Technicians plug a satellite's last electronics units through round hand holes in its closed side walls. Each hole then needs closing for flight.
- The hole is 300 mm across, in a flat honeycomb panel.
- Four M5 inserts surround it on a 330 mm circle, at 45° to the panel's edges.
- Room on the outer face is 354 mm across, the cut-out in the panel's thermal blanket.
- It must come off and go back on with hand tools during ground tests.
- Launch gives 20 g; afterwards it sees vacuum and sunlight.
- With 16 holes on each spacecraft, 64 are needed a year.

Nothing here asks for more than a flat disc. It is laser-cut from 2 mm 5052-H32 sheet, with no bends, and gets a gold finish.

At 350 mm across, it overlaps the hole by 25 mm all round and leaves 7 mm of metal outside each screw hole. The four holes are 5.5 mm, the normal clearance for M5, so a cover fits any hatch without matching.

The disc weighs 175² × π × 2 mm³ × 2.68 g/cm³ = 0.52 kg. At 20 g that is 101 N, or 25 N on each insert. The screws are thus sized by the inserts that are already there, and four are plenty.

The model, in build123d:

```python
"""Hatch cover."""

import math
from build123d import *

CLEAR = {3: 3.4, 4: 4.5, 5: 5.5, 6: 6.6, 8: 9, 10: 11}  # ISO 273 medium
COVER_D = 350
COVER_T = 2
COVER_PCD = 330


def polar(r, degrees):
    return r * math.cos(math.radians(degrees)), r * math.sin(math.radians(degrees))


def ring(pcd, count=4, start=45, centre=(0, 0)):
    return [(centre[0] + x, centre[1] + y) for x, y in (polar(pcd / 2, start + 360 * k / count) for k in range(count))]


def circles(holes, mode=Mode.SUBTRACT):
    """Round holes (x, y, d) in the sketch that is being drawn."""
    for d in sorted({hole[2] for hole in holes}):
        with Locations(*(hole[:2] for hole in holes if hole[2] == d)):
            Circle(d / 2, mode=mode)


def seat(centre, d, pcd, size):
    """A pilot hole with four clearance holes round it."""
    return [(*centre, d)] * bool(d) + [(x, y, CLEAR[size]) for x, y in ring(pcd, centre=centre)]


with BuildPart() as part:
    with BuildSketch():
        Circle(COVER_D / 2)
        circles(seat((0, 0), 0, COVER_PCD, 5))
    extrude(amount=COVER_T)

result = part.part
```
